A drone's camera head looks ahead through a round glass and down through a chin pane. Between them a slot runs down the blunt nose, and it needs a transparent cover so that the view is unbroken as the camera tilts. 100 a year.

Measured from the head's axis:
- slot: 28 mm wide, from the round glass down to the chin pane;
- round glass: 34 mm across, centred 5 mm above the axis, with a clear view of 31 mm;
- chin pane: 1.2 mm thick, its upper edge 54 mm below the axis, lying on the outside of the head;
- nose surface, a body of revolution: a flat front of 23 mm radius, with the glass flush in it, then radius 38 mm at 8 mm behind the flat, 53.5 at 22, 66 at 45.

It must keep rain out at 90 km/h and work from -30 to +40 °C, with little distortion.

The cover has to follow a doubly curved nose and stay clear, so I vacuum-form it from acrylic sheet in a polished mould. It is 1.2 mm thick, like the chin pane, so the two meet edge to edge without a step. A 0.2 mm gap between them is filled with cement.

23 mm below the axis the flat front meets the curved nose at 22°. A cover that copied this would have a sharp fold across the slot, which would smear the picture as the camera tilts past it, and miss the need for little distortion. So I round the cover there, to suit a 30 mm radius on the head. I ask the head's designer to round the edge under the cover to that radius, below the axis only, which takes at most 0.7 mm off the head. The flat then still reaches 16.5 mm from the axis, just past the glass's rim, which is at most 16.2 mm from it there.

It is 38 mm wide over a 28 mm slot, which gives 5 mm on each side to bond to the head. It lies on the outside of the head with 0.15 mm for glue. Air pressure pushes it onto its seat at the front, but lower down, where the nose curves away, suction can pull it outward, and there the glue holds it. At 90 km/h either is under 500 Pa, even in the dense air of -30 °C. That is about 1 N over the whole cover, and strength decides nothing here.

At the top a round notch of 15.5 mm radius is routed out, concentric with the glass. It matches the 31 mm clear view, so the camera looks ahead almost wholly through glass, while the acrylic still laps the glass's rim by 1.5 mm and seals it. The two horns beside the notch reach up to the head's axis.

CAD program (FreeCAD, mm):

```python
"""Nose window. Cemented edge to edge to the chin window, it laps the rim of the round glass. It lies with its z forward and its x up; its origin is on the head's axis, 3 mm ahead of the head's flat front"""

import FreeCAD as App
import Part
from FreeCAD import Vector

BOND = 0.2
FAR = 2000
HEAD_R = 70
HEAD_LENGTH = 161
HEAD_FACE, HEAD_SHOULDER, HEAD_CURVE = (3, 23), 84, [(11, 38), (25, 53.5), (48, 66)]  # x, radius
FACE_ROUND = 30  # radius on the head, below the axis, where the flat front runs into the curved nose: a sharp fold would smear the picture
WINDOW_Z = 5
APERTURE = 31
PANE_Z = -54
PANE_T = 1.2
PANE_LAP = 5
VIEW_SLOT = 28  # glazed, from the round window down to the chin, so that the camera sees over its whole tilt
TILT_X = 59
AFT = App.Placement(Vector(), App.Rotation(Vector(0, 1, 0), 90) * App.Rotation(Vector(1, 0, 0), 90))  # also turns the round body's seam up, clear of the window


def spline(points, first, last):
    curve = Part.BSplineCurve()
    curve.interpolate(Points=points, InitialTangent=first, FinalTangent=last)
    return curve.toShape()


def head_body(out, length=HEAD_LENGTH):
    """The head's body, so far outside its skin, with the flat front's edge rounded as it is below the axis."""
    points = [Vector(x, r, 0) for x, r in (HEAD_FACE, *HEAD_CURVE, (HEAD_SHOULDER, HEAD_R))]
    curve = spline(points, Vector(0.4, 1, 0), Vector(1, 0, 0))

    def at(t):
        """Point and tangent at this fraction of the curve's length."""
        u = curve.getParameterByLength(t * curve.Length)
        return curve.valueAt(u), curve.tangentAt(u)

    start, end = 0, 1
    while end - start > 1e-6:  # finds where the rounding, which leaves the flat front, touches the curve
        middle = (start + end) / 2
        point, tangent = at(middle)
        before = point.x - HEAD_FACE[0] < FACE_ROUND * (1 - tangent.y)
        start, end = (middle, end) if before else (start, middle)
    point, tangent = at(start)
    normal = Vector(-tangent.y, tangent.x, 0)
    centre = point - normal * FACE_ROUND
    flat = Vector(HEAD_FACE[0] - out, centre.y, 0)  # the flat front's new edge
    nose = []
    for k in range(9):
        p, t = at(start + (1 - start) * k / 8)
        nose.append(p + Vector(-t.y, t.x, 0) * out)
    halfway = (normal + Vector(-1, 0, 0)).normalize()
    rounding = Part.Arc(flat, centre + halfway * (FACE_ROUND + out), nose[0]).toShape()
    skin = spline(nose, tangent, at(1)[1])
    rest = Part.makePolygon([
        nose[-1],
        Vector(length, HEAD_R + out, 0),
        Vector(length, 0, 0),
        Vector(flat.x, 0, 0),
        flat,
    ])
    profile = Part.Face(Part.Wire([rounding, skin, *rest.Edges]))
    body = profile.revolve(Vector(0, 0, 0), Vector(1, 0, 0), 360)
    return body.transformed(AFT.toMatrix())


def nose_window_notch():
    return Part.makeCylinder(APERTURE / 2, TILT_X, Vector(WINDOW_Z, 0, -TILT_X))


width = VIEW_SLOT + 2 * PANE_LAP
part = head_body(0.15 + PANE_T)
part = part.cut(head_body(0.15, FAR))
part = part.common(Part.makeBox(-PANE_Z - BOND, width, TILT_X, Vector(PANE_Z + BOND, -width / 2, -TILT_X)))
part = part.cut(nose_window_notch())

result = part
Part.show(result)
```
